We need the winding for the short-circuit release of a 10 A breaker pole, giving at least 1,800 ampere-turns at the crest of 100 A. It slides over a plastic sleeve of 4.6 mm diameter, in a chamber 7.2 mm wide, between two yoke plates 19.8 mm apart. Its ends are welded to two copper strips whose near faces lie 6.5 mm behind the sleeve's axis: the lower strip is 4.8 mm wide and ends 3.9 mm above the lower plate, the upper one is 7 mm wide and begins 14.8 mm above it. The full load current flows through it all the time. Two go into each breaker, 2,000,000 a year.

The chamber decides the wire. With 4.6 mm inside and 7.2 mm outside, a single layer can be 1.3 mm thick at most. I take enamelled copper wire of 1.12 mm, which stays within 1.2 mm over its enamel, on a mean radius of 2.92 mm. That is 7.04 mm across and 4.64 mm inside. Copper of 1.2 mm would be about 1.25 mm over the enamel and bind on the sleeve.

At a pitch of 1.25 mm, 14.5 turns take 19.3 mm over the wire and just fit between the plates. The crest of 100 A is 141 A, so the coil gives 141 × 14.5 = 2,050 ampere-turns. About 0.29 m of wire has 5.0 mΩ and loses 0.50 W at 10 A.

The half turn brings the two ends out on opposite sides of the axis. Both run straight back and then turn inwards across their strips, so each lies flat on the copper for 3.2 mm, long enough for a resistance weld. The enamel is stripped from this length first, as it would block the welding current. The bends have a 1.6 mm middle radius, gentle enough for the wire. Winding and leads are formed in one piece.

CAD program (CadQuery, mm):

```python
"""Coil, drawn over its enamel. Both leads run to +Y, the rear, and turn across the strips to which they are welded.

The origin is on the sleeve's axis, level with the middle of the lower lead, 0.85 mm above the lower yoke plate; Z is up.
"""

import cadquery as cq

PLATE_FRONT = -24.5
COIL_X = -31
COIL_WIRE = 1.2
COIL_R = 2.92
COIL_PITCH = 1.25
COIL_TURNS = 14.5
LEAD_R, LEAD_LAP = 1.6, 3.2

COIL_LEAD = PLATE_FRONT - COIL_WIRE / 2 - COIL_X - LEAD_R

height = COIL_PITCH * COIL_TURNS
lead_y = COIL_LEAD + LEAD_R
bend_x = COIL_R - LEAD_R
tip_x = bend_x - LEAD_LAP

coil = cq.Wire.makeHelix(COIL_PITCH, height, COIL_R, lefthand=True)
lower_lead = (
    cq.Workplane("XY")
    .moveTo(tip_x, lead_y)
    .lineTo(bend_x, lead_y)
    .tangentArcPoint((COIL_R, COIL_LEAD), relative=False)
    .lineTo(COIL_R, 0)
    .wire()
    .val()
)
upper_lead = (
    cq.Workplane("XY", origin=(0, 0, height))
    .moveTo(-COIL_R, 0)
    .lineTo(-COIL_R, COIL_LEAD)
    .tangentArcPoint((-bend_x, lead_y), relative=False)
    .lineTo(-tip_x, lead_y)
    .wire()
    .val()
)
path = cq.Wire.combine([lower_lead, coil, upper_lead], 1e-5)[0]

result = (
    cq.Workplane("YZ", origin=(tip_x, lead_y, 0))
    .circle(COIL_WIRE / 2)
    .sweep(path, isFrenet=True, transition="transformed")
)
```
